One pin drives both fingers of this gripper. It is held in the middle of a 14 mm slot by a rod tongue 4 mm thick with a 4.98 mm hole.

On each side of the tongue two hardened steel forks, 5.04 mm wide, slide on it. Measured from the slot's middle, they cover 2.15 to 4.70 and 4.90 to 6.85 mm. The slot's aluminium walls must not be touched. At worst one finger takes all the load: 225 N on an inner fork at one end and 131 N on an outer fork at the other. The forks slide about 0.7 mm a stroke, in grease, up to 150 cycles a minute. Make 1,500 a year.

The forks touch the pin along a line, and 225 N on a 2.55 mm blade gives a contact pressure of about 1,140 MPa. That calls for bearing steel, 100Cr6 at 60 HRC, ground.

I would rather buy a dowel, but the length rules it out. A 14 mm one touches the walls, and a 12 mm one ends at 6.0 mm, halfway across the outer forks. At 13.6 mm the pin reaches 6.8 mm each way, almost the full width of the forks, and stays 0.2 mm off each wall.

The diameter is 5.00 mm: 0.02 mm tight in the tongue and 0.04 mm free in the forks. Bending is mild, with 131 N at 3.9 mm from the tongue giving about 41 MPa. Both ends have a 0.3 mm chamfer to start the press.

CAD program (build123d, mm):

```python
"""Cross pin."""

from build123d import *

EDGE = 0.3
SLOT_W = 14
CROSS_PIN_D = 5
CROSS_PIN_LENGTH = SLOT_W - 0.4
d = CROSS_PIN_D
length = CROSS_PIN_LENGTH
edge = EDGE

with BuildPart() as pin:
    Cylinder(d / 2, length)
    chamfer(pin.edges().filter_by(GeomType.CIRCLE), edge)

result = pin.part
```
